- Two of these hold an air manifold on a vehicle's cabinet partition.
- Manifold: 50 mm square steel tube, level, with its axis 60 mm from the partition. With its valves it weighs about 12 kg. The feet become part of it.
- Along the tube, pressure regulators hang below at a pitch of 75, with nuts 32 mm across flats. Each foot sits midway between two of them.
- The partition has M5 threads 50 mm above and below the manifold's axis, and screws go in from the front.
- One end of the manifold meets a pipe union. Taper threads leave that joint up to 5 mm off along the axis, either way, and the foot must allow for it.
- 20 a year.

The manifold's place along its axis is known only once the pipe threads are tight. So the foot is welded to the tube, and its screws get slots.

- It is a channel folded from 3 mm S235, 56 wide and 35 high. Its two legs bridge the gap from the partition to the back of the tube and are welded there.
- The web is 124 long, so it reaches past the 50 mm tube above and below. The screws at ±50 are clear of it, and a key reaches them between the regulators' nuts.
- Each slot is 5.5 wide and lets the M5 screw travel 10 mm along the axis, the 5 mm either way that the union asks.
- Half of 12 kg, 60 mm off the wall, pulls the upper screw with only about 35 N, so thin sheet is enough.

The part in FreeCAD (millimetres):

```python
"""Manifold foot. A channel on the partition (z = 0), whose legs are welded to the manifold.

x runs along the manifold and y up; the manifold's axis is at y = 0, z = 60.
"""

import FreeCAD as App
import Part
from FreeCAD import Vector

AIR_OUT = 60
MANIFOLD = 50
FOOT_SCREW_Z = 50
FOOT_SLOT = 10
CLEAR = {3: 3.4, 4: 4.5, 5: 5.5, 6: 6.6, 8: 9, 10: 11, 12: 13.5}


def rounded(half_width, bottom, top, length, radius):
    """Block along y, centred on x = y = 0, with its two long bottom edges rounded."""
    block = Part.makeBox(2 * half_width, length, top - bottom, Vector(-half_width, -length / 2, bottom))
    edges = [e for e in block.Edges if abs(e.CenterOfMass.y) < 1e-6 and abs(e.CenterOfMass.z - bottom) < 1e-6]
    return block.makeFillet(radius, edges)


def slot(centers, width, y, depth):
    """Slot along x, centred on x = 0, from z = 0 up; centers is the distance between the centres of its ends."""
    x, r = centers / 2, width / 2
    a, b = Vector(-x, y - r, 0), Vector(x, y - r, 0)
    c, d = Vector(x, y + r, 0), Vector(-x, y + r, 0)
    outline = Part.Wire([
        Part.LineSegment(a, b).toShape(),
        Part.Arc(b, Vector(x + r, y, 0), c).toShape(),
        Part.LineSegment(c, d).toShape(),
        Part.Arc(d, Vector(-x - r, y, 0), a).toShape(),
    ])
    return Part.Face(outline).extrude(Vector(0, 0, depth))


FOOT_T = 3

w, high = 28, AIR_OUT - MANIFOLD / 2
length = 2 * FOOT_SCREW_Z + 24

# The radius inside the bends is FOOT_T
outside = rounded(w, 0, high, length, 2 * FOOT_T)
inside = rounded(w - FOOT_T, FOOT_T, high, length, FOOT_T)
foot = outside.cut(inside)
foot = foot.cut([slot(FOOT_SLOT, CLEAR[5], s * FOOT_SCREW_Z, FOOT_T) for s in (-1, 1)])

result = foot.removeSplitter()
Part.show(result)
```
